- Job: rear half of the split outer race in a robot joint's crossed roller bearing.
- Datum: the roller plane, where this part meets a shoulder in the outer ring.
- Outer ring: bore 126 mm; the part must be centred in it closely.
- Rollers: 8 × 7.8 mm at 45°, on a 112 mm circle. The worst carries 790 N.
- Inner race: its land is 111 mm in diameter and must stay clear.
- Behind: a steel spigot, 119 to 126 mm across, clamps the part 7 mm from the datum. Inside 119 mm that neighbour is a thin diaphragm, which flexes and must not be touched.
- An O-ring of 1.5 mm cord must seal the corner between outer ring, spigot and this part.
- Runs in grease. 1,000 a year.

A narrow ring with a rolling track is best hardened right through, so this is 100Cr6, turned, hardened and ground to size. Ground 0.008 mm under the 126 mm bore, it centres without being forced.

The 45° flank runs from 123.3 mm at the roller plane to a 113 mm land, which clears the inner race by 1 mm all round. The length of 7 mm puts the rear face where the spigot clamps it.

A 2.1 mm chamfer at the rear outside corner is the O-ring's groove. Its triangle measures 2.1²/2 = 2.2 mm² and the cord 1.77 mm², so it is 80% filled. At the rear bore a recess of 119 mm, 0.8 mm deep, keeps the ring off the moving diaphragm.

The part in FreeCAD (millimetres):

```python
"""Race ring."""

import math
import FreeCAD as App
import Part
from FreeCAD import Vector

Y_BRIM = 44.5
EDGE = 0.3
GEAR_PLAY = 0.008  # on the diameter, in the outer ring's bore; each ring is finished to suit its mate
BRIM_PILOT = 119
RACE_PILOT = 126
RACE_GLAND = 2.1  # triangular groove round the race ring: 18% squeeze, 80% filled
BRIM_SPIGOT = 1.5  # length of the spigot that clamps the race ring from behind
Y_DIAPHRAGM = Y_BRIM - BRIM_SPIGOT
PITCH_D = 112
ROLLER_D = 8
Y_RACE = 36
RACE_GAP = 0.5  # pitch circle to each ring's land
RACE_DEPTH = ROLLER_D / math.sqrt(2)
RACE_HALF = RACE_DEPTH - RACE_GAP
OUTER_LAND = PITCH_D + 2 * RACE_GAP
OUTER_ROOT = PITCH_D + 2 * RACE_DEPTH
Y_INNER_END = Y_DIAPHRAGM - 0.8  # clear of the diaphragm


def corner(d, y):
    """A point of the half section. The front face is the piece's z = 0."""
    return Vector(d / 2, 0, y - Y_RACE)


outside = RACE_PILOT - GEAR_PLAY
corners = [
    corner(outside - 2 * EDGE, Y_RACE),
    corner(outside, Y_RACE + EDGE),
    corner(outside, Y_DIAPHRAGM - RACE_GLAND),
    corner(outside - 2 * RACE_GLAND, Y_DIAPHRAGM),
    corner(BRIM_PILOT, Y_DIAPHRAGM),
    corner(BRIM_PILOT, Y_INNER_END),
    corner(OUTER_LAND, Y_INNER_END),
    corner(OUTER_LAND, Y_RACE + RACE_HALF),
    corner(OUTER_ROOT, Y_RACE),
]
half = Part.Face(Part.makePolygon(corners + corners[:1]))
ring = half.revolve(Vector(0, 0, 0), Vector(0, 0, 1), 360)

result = ring
Part.show(result)
```
